The floor of a cabinet-mounted motor drive ties its two side walls together, lets cooling air in and lets the cables through. The walls' inner faces are 192 mm apart and run from about 4 to 191 mm behind the front. A partition 117 mm behind the front separates the circuits from the air duct, and fans at the top draw air up through both, mostly through the duct. Three cables of 20 mm enter 61 mm behind the front, one in the middle and one 51 mm to each side, through grommets made for a 28 mm hole. Fingers must stay out (IP20). Yearly number: 1,500.

The plate is 1.2 mm DC01 sheet, laser cut and folded, then spot welded to the walls and powder coated with the case. A flange turned up 12 mm along each side gives the weld spots their land and stiffens the floor.

Air enters through slots 5 × 24 mm, well under the 12.5 mm that a finger-safe case allows. There are nineteen in a row at 9 mm pitch, which leaves 4 mm of steel between them. Two rows open into the duct, about 4,360 mm² together, and one into the circuit space, about 2,180 mm², so the duct has the larger inlet.

The three 28 mm cable holes lie between the front row and the partition, clear of both.

The part in CadQuery (millimetres):

```python
"""Bottom plate."""

import cadquery as cq

WIDTH = 198
DEPTH = 195
SHEET, BEND_R = 1.2, 1.2
BEND = SHEET + BEND_R
CASE_X, CASE_Z = WIDTH / 2 - SHEET - 0.6, (3, 319.5)
WALL_X = CASE_X - SHEET
CASE_FRONT, CASE_BACK = SHEET + BEND, DEPTH - SHEET - BEND
VENT_Y = (137, 173)
WELD_FLANGE = 13
POLE_PITCH = 17
POLE_X = [POLE_PITCH * (k - 4) for k in range(9)]
ENTRY_Y = 61
ENTRY_D = 28

ENTRIES = [(x, ENTRY_Y) for x in POLE_X[1::3]]


def span(pair):
    return pair[1] - pair[0]


def middle(pair):
    return sum(pair) / 2


y = (CASE_FRONT, CASE_BACK)
inside = (
    cq.Workplane("XY", origin=(0, 0, CASE_Z[0] + SHEET))
    .moveTo(0, middle(y))
    .rect(2 * (WALL_X - SHEET), span(y))
    .extrude(WELD_FLANGE - 1)
    .edges("|Y and <Z")
    .fillet(BEND_R)
)
plate = (
    cq.Workplane("XY", origin=(0, 0, CASE_Z[0]))
    .moveTo(0, middle(y))
    .rect(2 * WALL_X, span(y))
    .extrude(SHEET + WELD_FLANGE - 1)
    .edges("|Y and <Z")
    .fillet(BEND)
    .cut(inside)
)

# air inlets of the circuit space and the duct
vents = [(9 * (k - 9), row) for row in (25, *VENT_Y) for k in range(19)]
plate = plate.pushPoints(vents).slot2D(24, 5, 90).cutBlind(SHEET)
plate = plate.pushPoints(ENTRIES).circle(ENTRY_D / 2).cutBlind(SHEET)

result = plate
```
